Outer half of a robot's lower leg. It carries the ankle's drive, and closes on an inner half at the seam.

From the knee axis: x back, y up, z out from the seam, mm.
- Knee: 16 mm axle seat at (0, 0), between thigh cheeks at z = ±17.5. A 10 mm rod on the seam pulls a 12 mm pin at (-19, 33), entering it up to z = 16.
- Ankle drive at (0, -72): mounting face z = 15, spigot 44, six M3 on 52, body 58. Its crank turns below z = 11 within 30 of the axis.
- An 8 mm rod on the seam runs from 22 behind the drive's axis to 29 behind the ankle.
- Ankle at (0, -280): 10 mm axle; foot lug to z = 9.
- At full lean the foot's stop lands on a face through (-11, -254), rising forward at 30 degrees.
- Loads: 3.9 kN on the pin, 48 N m at the ankle.
- 500 a year.

Drive seat, axle seat, pin hole and ankle bore must agree with each other, so I mill them all in one 6061 block, in two set-ups: seam side and outside.

- The half is 34 mm thick at the drive and tapers to 20 mm at the ankle. Pockets from the seam leave 3 mm walls, which thin to 2 mm under the rounded outside edge.
- The drive enters from outside into a 58.6 mm recess. It sits on a 4 mm web, with its screws countersunk from the seam side, clear of the crank.
- The knee hub reaches 17 mm from the seam, leaving 0.5 mm to the cheek. The pin is held over 10.5 mm: 3,900 / (12 × 10.5) = 31 MPa.
- The ankle's bore is 12 mm for a flanged bush with a 1 mm wall.
- The slot for the foot's lug ends in the sloping face on which the stop lands.
- Four M4 threads take the inner half. A 4 mm dowel low in the shank and the knee axle line the halves up.

The part in FreeCAD (millimetres):

```python
"""Left outer shank."""

import math
import FreeCAD as App
import Part
from FreeCAD import Vector

PIN_SEAT = 0.02
PILOT = 0.1  # play of a centring spigot
LEAD = 0.3  # lead-in chamfer
M3_CLEAR, M4_PITCH = 3.4, 0.7
SUNK_HEAD = 2.24  # ISO 10642 head, in diameters
DRILL_POINT = 140
BUSH_WALL = 1  # of steel-backed PTFE bushes, and their flanges
FLANGE_SCREWS = 6
NOSE_Z, NOSE_D = 2, 44
FACE_Z = 6  # the mounting face
PLATE = 4  # thickness of the ring that it is bolted to
MOUNT = (3, 52)  # thread, circle
DRIVE_D = 58  # over the motor
ANKLE_DRIVE_Z = 9
ANKLE_DRIVE_Y = -72
SHANK = 280
LEG_WALL, POCKET_R, BOSS_R = 3, 5.5, 5
SHANK_EDGE = 6
SHANK_BAYS = (-140, -175, -212, -246)
KNEE_GAP, KNEE_LEVER = 17.5, 120  # half the gap between the cheeks; lever's angle on the shank
ANKLE_GAP = 9.5
SIDE_GAP, END_PLAY = 0.5, 0.1  # beside a rod or hub, and what of it a pivot's flanged bushes leave
STOP_FACE = ((-11, 26), 150)
ANKLE_BUSH = (10, 7, 18)
KNEE_SEAT = 16
SHANK_OUTLINE = [(-42, -20, 9), (-42, -92, 60), (-28, -150, 200), (-14, -296, 14), (14, -296, 14), (38, -57, 32), (-4, -27, 20)]
SHANK_HALF = (34, 20)  # thickness at the drive and at the ankle
SHANK_SCREWS = [(-34, -34), (-31, -112), (-19, -180), (-13, -244)]
SHANK_DOWELS = [(-16, -212)]  # with the knee axle it lines up the halves
KNEE_LINK_LEVER, KNEE_LINK_PIN, KNEE_LINK_T = 38, 12, 10
ANKLE_LINK_T = 8
UP, DOWN = Vector(0, 0, 1), Vector(0, 0, -1)


def polar(radius, angle):
    return radius * math.cos(math.radians(angle)), radius * math.sin(math.radians(angle))


def outline(corners, radius=0):
    """A face through (x, y) corners, rounded by a third number or else by radius."""
    turns = []
    for before, (x, y, *own), after in zip((corners[-1], *corners), corners, (*corners[1:], corners[0])):
        here = Vector(x, y, 0)
        r = own[0] if own else radius
        if r:
            back = (Vector(before[0], before[1], 0) - here).normalize()
            ahead = (Vector(after[0], after[1], 0) - here).normalize()
            half = back.getAngle(ahead) / 2
            inward = (back + ahead).normalize()
            run = r / math.tan(half)
            turns.append((here + back * run, here + inward * (r / math.sin(half) - r), here + ahead * run))
        else:
            turns.append((here,))
    edges = []
    for turn, following in zip(turns, turns[1:] + turns[:1]):
        if len(turn) == 3:
            edges.append(Part.Arc(*turn).toShape())
        edges.append(Part.LineSegment(turn[-1], following[0]).toShape())
    return Part.Face(Part.Wire(edges))


def seats(points, out=UP):
    """Places of holes and screws: z points out of the face."""
    return [App.Placement(Vector(*p), App.Rotation(UP, out)) for p in points]


def sink(shape, places, *corners):
    """Cuts a round hole of the given half section, in (diameter, z) corners, at each place."""
    points = [Vector(d / 2, 0, z) for d, z in corners]
    tool = Part.Face(Part.makePolygon(points + points[:1])).revolve(Vector(0, 0, 0), UP, 360)
    for place in places:
        shape = shape.cut(tool.transformed(place.toMatrix()))
    return shape


def point_of(d):
    return d / 2 / math.tan(math.radians(DRILL_POINT / 2))


def drilled(shape, places, d, length):
    return sink(shape, places, (0, 0), (d, 0), (d, -length), (0, -length))


def bored(shape, places, d, length, edge=LEAD):
    return sink(shape, places, (0, 0), (d + 2 * edge, 0), (d, -edge), (d, -length), (0, -length))


def tapped(shape, places, m, pitch, depth):
    core, floor = m - pitch, depth + 2 * pitch
    return sink(shape, places, (0, 0), (m, 0), (m, -depth), (core, -depth), (core, -floor), (0, -floor - point_of(core)))


def reamed(shape, places, d, depth, overrun=1):
    return sink(shape, places, (0, 0), (d, 0), (d, -depth), (d - 0.2, -depth), (d - 0.2, -depth - overrun), (0, -depth - overrun - point_of(d - 0.2)))


def countersunk(shape, places, m, clear, length):
    head = SUNK_HEAD * m
    return sink(shape, places, (0, 0), (head, 0), (clear, (clear - head) / 2), (clear, -length), (0, -length))


def tapered_slab(corners, upper, lower, edge):
    """Half a limb on its seam: as thick as upper (y, z) and lower say, with a rounded edge."""
    slope = (upper[1] - lower[1]) / (upper[0] - lower[0])
    low, high = [(y, upper[1] + slope * (y - upper[0])) for y in (-350, 50)]
    side = [Vector(-100, y, z) for y, z in ((low[0], -10), (high[0], -10), high, low)]
    wedge = Part.Face(Part.makePolygon(side + side[:1])).extrude(Vector(200, 0, 0))
    slab = outline(corners).extrude(UP * (2 * upper[1])).common(wedge)
    top = max(slab.Faces, key=lambda f: f.CenterOfMass.z)
    return slab.makeFillet(edge, top.Edges)


def pocket(shape, corners, depth):
    return shape.cut(outline(corners, POCKET_R).extrude(UP * depth))


def bay(corners, bosses, top, bottom):
    """The face of a pocket that leaves a limb's wall and its screw bosses standing."""
    face = outline([(x, y, radius * (radius < 50)) for x, y, radius in corners])  # shallow blends are left out
    face = face.makeOffset2D(-LEG_WALL - POCKET_R)
    face = face.common(Part.makePlane(200, top - bottom - 2 * POCKET_R, Vector(-100, bottom + POCKET_R, 0)))
    for x, y in bosses:
        face = face.cut(Part.Face(Part.Wire(Part.Circle(Vector(x, y, 0), UP, BOSS_R + POCKET_R).toShape())))
    return face.Faces[0].makeOffset2D(POCKET_R)


def bay_floor(y, upper, lower):
    return round(upper[1] + (lower[1] - upper[1]) * (y - upper[0]) / (lower[0] - upper[0]) - LEG_WALL, 1)


def pivot_seat(shape, y, gap, bush):
    """A cheek's bore, with the spot face for its bush's flange"""
    outside, flange, sunk = bush[0] + 2 * BUSH_WALL, bush[2] + 1, SIDE_GAP - END_PLAY - BUSH_WALL
    return sink(shape, seats([(0, y, gap)], DOWN), (0, 0), (flange, 0), (flange, sunk), (outside + 2 * 0.8, sunk), (outside, sunk - 0.8), (outside, -2 * bush[1]), (0, -2 * bush[1]))


SHANK_TAPER = (ANKLE_DRIVE_Y, SHANK_HALF[0]), (-SHANK, SHANK_HALF[1])


def stop_face(along):
    """A point on the face with which the shank lands on the foot, from the ankle axis."""
    (x, y), direction = STOP_FACE
    dx, dy = polar(along, direction)
    return x + dx, y + dy


hub, slot, tip = KNEE_GAP - SIDE_GAP, KNEE_LINK_T / 2 + SIDE_GAP, polar(KNEE_LINK_LEVER, KNEE_LEVER)
bosses = [*SHANK_SCREWS, *SHANK_DOWELS]
room = ANKLE_DRIVE_Z + NOSE_Z

shank = tapered_slab(SHANK_OUTLINE, *SHANK_TAPER, SHANK_EDGE)
shank = shank.fuse(outline([(-33, -30), (-33, 60, 11.5), (16, 14, 16), (16, -48)]).extrude(UP * hub)).removeSplitter()  # hub and knee lever
corners = [Vector(x, y, hub / 2) for x, y in ((-33, -22), (16, -41))]
shank = shank.makeFillet(POCKET_R, [e for e in shank.Edges if any((e.CenterOfMass - c).Length < 1 for c in corners)])
shank = shank.cut(outline([(-50, -12), (-12, -12, POCKET_R), (-12, 12, 11.5), (12, 12, 11.5), (12, -14, POCKET_R), (40, -14), (40, 60), (-50, 60)]).extrude(UP * slot))  # the rod's slot
shank = pocket(shank, [(-26, -36), (9, -36), (9, -19), (-26, -19)], hub - 4)  # against weight
shank = bored(shank, seats([(0, 0, 0)], DOWN), KNEE_SEAT, hub)
shank = bored(shank, seats([(*tip, hub)]), KNEE_LINK_PIN, hub - slot)
shank = drilled(shank, seats([(0, ANKLE_DRIVE_Y, 0)], DOWN), DRIVE_D + 3, room)
shank = shank.cut(bay(SHANK_OUTLINE, bosses, ANKLE_DRIVE_Y, SHANK_BAYS[0]).extrude(UP * room)).removeSplitter()
top = ANKLE_DRIVE_Y - DRIVE_D / 2 - LEG_WALL
for bottom in SHANK_BAYS:
    shank = shank.cut(bay(SHANK_OUTLINE, bosses, top, bottom).extrude(UP * bay_floor(bottom, *SHANK_TAPER))).removeSplitter()
shank = pocket(shank, [(4, -108), (4, -270), (45, -270), (45, -108)], ANKLE_LINK_T / 2 + 1)  # the rod leaves at the back
shank = pocket(shank, [*[(x, y - SHANK, 0) for x, y in map(stop_face, (0, 25))], (-35, -310), (35, -310), (35, -250)], ANKLE_GAP)
shank = pivot_seat(shank, -SHANK, ANKLE_GAP, ANKLE_BUSH)

# the bore and the screw holes by which the shank carries the drive
face_z = ANKLE_DRIVE_Z + FACE_Z
shank = drilled(shank, seats([(0, ANKLE_DRIVE_Y, face_z + 30)]), DRIVE_D + 0.6, 30)
shank = bored(shank, seats([(0, ANKLE_DRIVE_Y, face_z)]), NOSE_D + PILOT, PLATE)
screws = [polar(MOUNT[1] / 2, k * 360 / FLANGE_SCREWS) for k in range(FLANGE_SCREWS)]
shank = countersunk(shank, seats([(x, ANKLE_DRIVE_Y + y, room) for x, y in screws], DOWN), MOUNT[0], M3_CLEAR, PLATE)

# seam holes
shank = reamed(shank, seats([(*p, 0) for p in SHANK_DOWELS], DOWN), 4 - PIN_SEAT, 6)
shank = tapped(shank, seats([(*p, 0) for p in SHANK_SCREWS], DOWN), 4, M4_PITCH, 10)

result = shank.removeSplitter()
Part.show(result)
```
